- Seals a spray or gas manifold to a flat steel pad on the wall of a wafer-rinsing bowl.
- Both faces are 34 × 156 mm. Datum: their common centre.
- Eight jets cross the joint on the long centreline, 18 mm apart. The pad's holes for them are 11.5 mm across; the largest nozzle is 9.4 mm.
- Six M4 screws close the joint, in two rows 24 mm apart, at 0 and ±71 mm along the length. Round each stands a 6.35 mm steel tube that stops the faces 1.6 mm apart.
- Pressure: only the bowl's, slightly above the room's. Spray and warm nitrogen reach the joint.
- Temperature: up to 130 °C at the gas manifold.
- Made in 300 a year, two for each machine.

Six M4 screws have to squeeze this gasket along 152 mm, so it covers only what it must seal. A strip 19 mm wide runs round the jets, and three pairs of ears reach out to the screws. That leaves about 2,250 mm² to compress, where the full pad would have 4,270 mm².

Silicone sheet is soft, stands 130 °C and suits water and nitrogen. At 2 mm thick it is squeezed by a fifth when the faces stop at 1.6 mm.

The jet holes match the pad's 11.5 mm and clear the 9.4 mm nozzle by about 1 mm all round until the joint is closed. They leave 3.75 mm of strip on each side and 6.5 mm between jets. Rubber keeps its volume, so at 1.6 mm thick these widths grow by a quarter, and each hole's edge swells inward by about 0.5 mm at the sides and 0.8 mm between jets. There the strip may touch the nozzle, which does no harm: the rubber is soft and the nozzle doesn't turn.

The ears are 10 mm wide with 6.5 mm holes. These fit closely over the 6.35 mm tubes, which keep the soft strip in place. The corners between strip and ears have a 1.5 mm radius. Laser cutting needs no die for 300 a year.

The model, in build123d:

```python
"""Manifold gasket."""

from functools import cache
from build123d import *

GASKET_FREE = 2
GASKET_W = 19
GASKET_EAR = 10
LIMITER_HOLE = 6.5
NOZZLES, NOZZLE_PITCH, MANIFOLD_SCREWS = 8, 18, (24, 71, 2, 3)
PAD_HOLE = 11.5
Z = Vector(0, 0, 1)
ON_FLOOR = (Align.CENTER, Align.CENTER, Align.MIN)


def grid_of(dx, dy, nx=2, ny=2):
    return [((i - (nx - 1) / 2) * dx, (j - (ny - 1) / 2) * dy) for i in range(nx) for j in range(ny)]


def facing(at, way, across=None):
    return Plane(Vector(at), x_dir=across, z_dir=way).location


def boss(places, way, d, length, mode=Mode.ADD):
    with Locations(*[facing(p, way) for p in places]):
        Cylinder(d / 2, length, align=ON_FLOOR, mode=mode)


def drill(places, way, d, depth):
    boss(places, way, d, depth, Mode.SUBTRACT)


def at_z(points, z):
    return [(p[0], p[1], z) for p in points]


JETS = grid_of(0, NOZZLE_PITCH, 1, NOZZLES)


@cache
def make_manifold_gasket():
    """A strip round the jets, with ears that the screws locate; drawn unsqueezed."""
    across, pitch, _, rows = MANIFOLD_SCREWS
    with BuildPart() as part:
        with BuildSketch() as sketch:
            Rectangle(GASKET_W, pitch * (rows - 1))
            with GridLocations(0, pitch, 1, rows):
                SlotCenterToCenter(across, GASKET_EAR)
            fillet(sketch.vertices().filter_by_position(Axis.X, -GASKET_W / 2 - 0.1, GASKET_W / 2 + 0.1), 1.5)
        extrude(amount=GASKET_FREE)
        drill(at_z(JETS, 0), Z, PAD_HOLE, GASKET_FREE)
        drill(at_z(grid_of(*MANIFOLD_SCREWS), 0), Z, LIMITER_HOLE, GASKET_FREE)
    return part.part


result = make_manifold_gasket()
```
